Design the moving member between the thumb button of a pipette and the pawl that drives its rack. The stroke is 8.5 mm, down to a stop post whose top is zero; heights below are with the plunger up.
- **Sleeve around the lower end:** acetal, 17.2 mm bore at zero, opening 0.5° a side.
- **Return spring:** 6.8 mm across, pushes up at +8.5 mm.
- **Pawl:** 3 mm thick, on a 2 × 8 mm pin at +17 mm, 4.5 mm in front of the axis, hanging 21 mm down. Its spring, 2.5 mm across, sits 5.5 mm below the pin.
- **Cap:** 11.9 mm bore in a 15 mm hub on which a wheel turns, with 2.7 mm keyways through the hub's wall front and back that end at +54.5 mm.
- **Button:** 11.5 mm bore with a 0.3 mm bead at +67.6 mm; the thumb's force arrives at +74.2 mm.

The thumb gives 40 N, the pawl takes up to 35 N. 15,000 a year.

Stem and pawl carrier are one PA6 moulding, since a joint between them would add play to the stroke. Nylon slides well in an acetal sleeve.

The carrier is 16.8 mm across and clears the sleeve by 0.2 mm a side at the bottom of the stroke, where the pawl works. A slit 3.3 mm wide takes the pawl. The pin bears on 2.35 mm of fork on each side: 35 N / (2 × 2.35 × 2 mm) is under 4 MPa.

The 11.5 mm stem would sink and warp if it were solid. Its lower part is cored from both sides to a cross of webs 2.4 mm thick, and its upper part is bored 7.9 mm from the top. Two keys stop at the keyways' ends, which sets the rest position, and keep the pawl facing the rack. A shallow ring groove holds the button, but the stem's end takes the thumb's force directly.

The model, in build123d:

```python
"""Plunger, in its upper position. Z runs up to the button, -Y to the front; the stop post's top, the brief's zero, is at Z = 117."""

import math
from build123d import *

DRAFT = 0.5
SLOPE = math.tan(math.radians(DRAFT))
PLAY, RUN = 0.15, 0.2
RING = 0.3
UP = (Align.CENTER, Align.CENTER, Align.MIN)
CAP_CEILING = 171.5
HUB_D = 15
STEM_D, STEM_BORE, STEM_Z, STEM_TOP = 11.5, 7.9, 161, 191.2
STEM_RING_Z = 184.6
KEY_W, KEY_H = 2.4, 6
STROKE = 8.5
PAWL_END = 104.5
SLEEVE_R = 9.6
SLEEVE_BORE_R = 8.5
SLEEVE_FLOOR = 103.5
CARRIER_Z, CARRIER_TOP = 125.5, 139
PAWL_W = 3
PAWL_L = 21
PAWL_Y = -4.5
PAWL_SEAT = 5.5
PAWL_Z = PAWL_END + STROKE + PAWL_L
PIN_D = 2
PAWL_PIN_L = 8
RETURN_SPRING = (0.6, 6.8, 10, 29, CARRIER_Z - SLEEVE_FLOOR)
PAWL_SPRING = (0.3, 2.5, 8, 8.3, 6)
PAWL_BACK = -4.05


def block(x, y, z, mode=Mode.ADD):
    """A box between limits; a single number is a width about the axis."""
    spans = [v if isinstance(v, tuple) else (-v / 2, v / 2) for v in (x, y, z)]
    with Locations(tuple(sum(s) / 2 for s in spans)):
        return Box(*(abs(b - a) for a, b in spans), mode=mode)


def turned(*points):
    """A solid of revolution about Z from (radius, z) points."""
    with BuildPart() as solid:
        with BuildSketch(Plane.XZ):
            Polygon(*points, align=None)
        revolve()
    return solid.part


def snap_ring(r, z, height=RING, lead=1):
    """A bead on radius r with its crest at z, or its groove; the long slope leads in, the short one holds"""
    root, hold = r - math.copysign(0.3, height), z - abs(height) * lead
    return turned((root, hold), (r, hold), (r + height, z), (r + height, z + 0.2 * lead), (r, z + 1.1 * lead), (root, z + 1.1 * lead))


def at_y(y):
    """The XZ plane at y; its normal points to the front."""
    return Plane.XZ.offset(-y)


def pawl_slit():
    """The plunger's slit for the pawl and the hole for its spring."""
    with BuildPart() as slit:
        with BuildSketch(at_y(PAWL_Y + PIN_D + 0.4)):
            with Locations((0, PAWL_Z + 2.6)):
                Rectangle(PAWL_W + 0.3, PAWL_L, align=(Align.CENTER, Align.MAX))
        extrude(amount=SLEEVE_R, taper=-DRAFT)
        block(2 * PAWL_W, (PAWL_BACK + 0.5, 0), (PAWL_Z - PAWL_L, PAWL_Z - 3.2), Mode.SUBTRACT)
        with Locations(at_y(PAWL_BACK + PAWL_SPRING[4]) * Pos(0, PAWL_Z - PAWL_SEAT)):
            Cylinder(PAWL_SPRING[1] / 2 + PLAY, PAWL_SPRING[4], align=UP)
    return slit.part


r, guide = STEM_D / 2, SLEEVE_BORE_R + (CARRIER_Z - STROKE - SLEEVE_FLOOR) * SLOPE - RUN
with BuildPart() as plunger:
    add(turned((0, CARRIER_Z), (RETURN_SPRING[1] / 2, CARRIER_Z), (guide, CARRIER_Z + 0.3), (guide, CARRIER_TOP), (r, CARRIER_TOP + 3), (r, STEM_TOP),
               (STEM_BORE / 2, STEM_TOP), (STEM_BORE / 2 - 0.25, STEM_Z + 2), (0, STEM_Z + 2)))
    # Cored from both sides down to a web, leaving the pawl's fork and spring boss
    with BuildPart(mode=Mode.SUBTRACT):
        with BuildSketch(Plane.YZ.offset(1.2)):
            with Locations((4.2, (CARRIER_Z + CARRIER_TOP + 4) / 2)):
                Rectangle(11.6, CARRIER_TOP - CARRIER_Z - 8)
            with Locations((6.9, CARRIER_Z + 4.5)):
                Rectangle(6.2, 5.4)
            with Locations((0, (CARRIER_TOP + STEM_Z) / 2)), GridLocations(2 * guide + 2.4, 1, 2, 1):
                Rectangle(2 * guide, STEM_Z - CARRIER_TOP)
        extrude(amount=guide, taper=-1)
        with BuildSketch(Plane.YZ.offset(PAWL_PIN_L / 2)):
            with Locations((-3.7, (CARRIER_Z + CARRIER_TOP) / 2)):
                Rectangle(16, CARRIER_TOP - CARRIER_Z - 3.6)
        extrude(amount=guide, taper=-1)
        mirror(about=Plane.YZ)
    for s in (1, -1):
        block(KEY_W, (s * (r - 1), s * (HUB_D / 2 - 0.2)), (CAP_CEILING - KEY_H, CAP_CEILING))
    add([pawl_slit(), snap_ring(r, STEM_RING_Z, -RING, -1)], mode=Mode.SUBTRACT)
    with Locations((0, PAWL_Y, PAWL_Z)):
        Cylinder(PIN_D / 2, 2 * guide, rotation=(0, 90, 0), mode=Mode.SUBTRACT)

result = plunger.part
```
